Floor plate of a cleaning robot, 3,000 a year, in wet air. Datum: its underside above the drive axle's middle; x rearward, y right, mm. The castor may carry 520 N at x -357.

From below:
- wheel brackets: M6 (±28,±146) (±28,±166), 4 mm dowels (±28,±156)
- castor bracket, itself tapped: M6 (-314,±70/±150)
- squeegee hanger: M5 (-47/-25,±48), 12 mm pin (-42,0)
- door strike: M4 (-165/-95,-232)
- covers: 3.5 mm screws (-274,±115) (-275,±195) (-30,±236) (58,±232) (112,±210) (143,±130)

From above:
- 32 mm guide bushes (-222,±85), M5 at ±15.2 each way
- 12 mm actuator rods (-222/105,0), M4 at y ±27
- tank frames: M5 (-171/86,±136/±160)
- battery strap: M5 (-90/-54,±183)
- pumps: M4 (-12/68,±203)
- valves: M4 (-130/-70,-207) (112,-110/-50)

Passing through: 30 mm hoses (-180,50) (143,0); 24 mm grommets (60,±150) (-243,-48) (100,188).

Nearly everything bolts to this plate from above or below, so a flat sheet is enough and needs no folding. I take 6 mm mild steel, laser cut, tapped and powder coated.

The thickness gives an M6 screw one diameter of thread, so no nuts are needed under the battery and pumps. It is also strong enough. With 520 N at the castor, the section at the squeegee pin is 490 mm wide less a 21 mm hole: 520 x 315 / (469 x 36 / 6) = 58 MPa, a quarter of yield. Held at the wheel brackets' front screws, it bends by 520 x 329³ / (3 x 210,000 x 469 x 216 / 12) = 3.5 mm at the castor, well within the brush deck's 14 mm of float.

The wheel brackets set the robot's track, so each gets two pressed dowels beside its screws. A laser can't hold a press fit, so the dowels' holes are cut small and reamed to 3.98 mm after coating. The guide bushes drop into 32.3 mm holes. Both actuator rods and the squeegee pin get 21 mm openings. The screws of the castor bracket and the covers only pass through, in 6.6 and 4.5 mm holes.

The rear edge is notched in the middle to x = 126, which leaves the suction hose free to move with the squeegee. The exhaust hose has a 36 mm hole.

The part in CadQuery (millimetres):

```python
"""Chassis. The origin lies on the floor under the drive axle's middle, 156 below the plate's underside."""

import cadquery as cq

SIDES = (-1, 1)  # left, right
CLEAR = {3: 3.4, 4: 4.5, 5: 5.5, 6: 6.6, 8: 9}  # clearance holes by thread
DOWEL = (4, 12)
DECK_SCREWS = [(x, s * y) for x, y in ((-274, 115), (-275, 195), (-30, 236), (58, 232)) for s in SIDES]
APRON_SCREWS = [(x, s * y) for x, y in ((112, 210), (143, 130)) for s in SIDES]
CHASSIS_Z, CHASSIS_T = 156, 6
BULKHEAD_X = -186
REAR_FRAME_X = 101
BRACKET_SCREWS, BRACKET_DOWELS = [(s * 28, y) for s in SIDES for y in (146, 166)], [(s * 28, 156) for s in SIDES]
NOSE_BRACKET_SCREWS = [(-314, y) for y in (-150, -70, 70, 150)]
DECK_X = -222
ROD_Y = 85
GUIDE = (20.1, 32, 80)
GUIDE_SCREWS = [(a * 15.2, b * 15.2) for a in SIDES for b in SIDES]
ACTUATOR_HOLE = 27
SQUEEGEE_X = 105
SWING_X = -42
HANGER_SCREWS = [(x, s * 48) for x in (-47, -25) for s in SIDES]
STRAP_X = -72
STRAP_SCREWS = [(STRAP_X + a * 18, b * 183) for a in SIDES for b in SIDES]
FOOT_SCREWS = [(x, s * y) for x in (BULKHEAD_X + 15, REAR_FRAME_X - 15) for y in (136, 160) for s in SIDES]
SUCTION_D = 30
EXHAUST_AT = (-180, 50)
PUMP_AT, PUMP_HOLES, VALVE_AT, FILL_VALVE_AT, VALVE_HOLES = (28, 203), (-40, 40), (-100, -207), (112, -80), (-30, 30)
WATER_SCREWS = [
    *((PUMP_AT[0] + d, s * PUMP_AT[1]) for d in PUMP_HOLES for s in SIDES),
    *((VALVE_AT[0] + d, VALVE_AT[1]) for d in VALVE_HOLES),
    *((FILL_VALVE_AT[0], FILL_VALVE_AT[1] + d) for d in VALVE_HOLES),
]
STRIKE_SCREWS = [(x, -232) for x in (-165, -95)]
CHASSIS_WAYS = [(60, -150), (60, 150), (-243, -48), (100, 188)]  # holes for cables and hoses


def across(half):
    """An outline from its half at +v."""
    return [*((u, -v, *r) for u, v, *r in half), *reversed(half)]


def mirrored(at):
    return [(at[0], s * at[1]) for s in SIDES]


def around(at, spots):
    return [(at[0] + u, at[1] + v) for u, v in spots]


def holes(body, spots, d):
    return body.cut(face.pushPoints(spots).circle(d / 2).extrude(CHASSIS_T))


face = cq.Workplane("XY", origin=(0, 0, CHASSIS_Z))
outline = across([(-332, 165, 20), (-262, 225, 30), (-170, 245, 20), (40, 245, 20), (130, 219, 25), (158, 105, 20), (158, 55, 10), (126, 35, 10)])

chassis = face.polyline([(x, y) for x, y, r in outline]).close().extrude(CHASSIS_T)
for x, y, r in outline:
    corner = cq.selectors.NearestToPointSelector((x, y, CHASSIS_Z + CHASSIS_T / 2))
    chassis = chassis.edges("|Z").edges(corner).fillet(r)

chassis = holes(chassis, DECK_SCREWS + APRON_SCREWS, CLEAR[4])
chassis = holes(chassis, NOSE_BRACKET_SCREWS, CLEAR[6])
chassis = holes(chassis, [p for spot in BRACKET_SCREWS for p in mirrored(spot)], 6)
chassis = holes(chassis, [p for spot in BRACKET_DOWELS for p in mirrored(spot)], DOWEL[0] - 0.02)
chassis = holes(chassis, FOOT_SCREWS + STRAP_SCREWS + HANGER_SCREWS + [p for rod in mirrored((DECK_X, ROD_Y)) for p in around(rod, GUIDE_SCREWS)], 5)
chassis = holes(chassis, WATER_SCREWS + STRIKE_SCREWS + [p for x in (DECK_X, SQUEEGEE_X) for p in mirrored((x, ACTUATOR_HOLE))], 4)
chassis = holes(chassis, mirrored((DECK_X, ROD_Y)), GUIDE[1] + 0.3)
chassis = holes(chassis, [(DECK_X, 0), (SQUEEGEE_X, 0), (SWING_X, 0)], 21)
chassis = holes(chassis, [EXHAUST_AT], SUCTION_D + 6)
chassis = holes(chassis, CHASSIS_WAYS, 24)

result = chassis
```
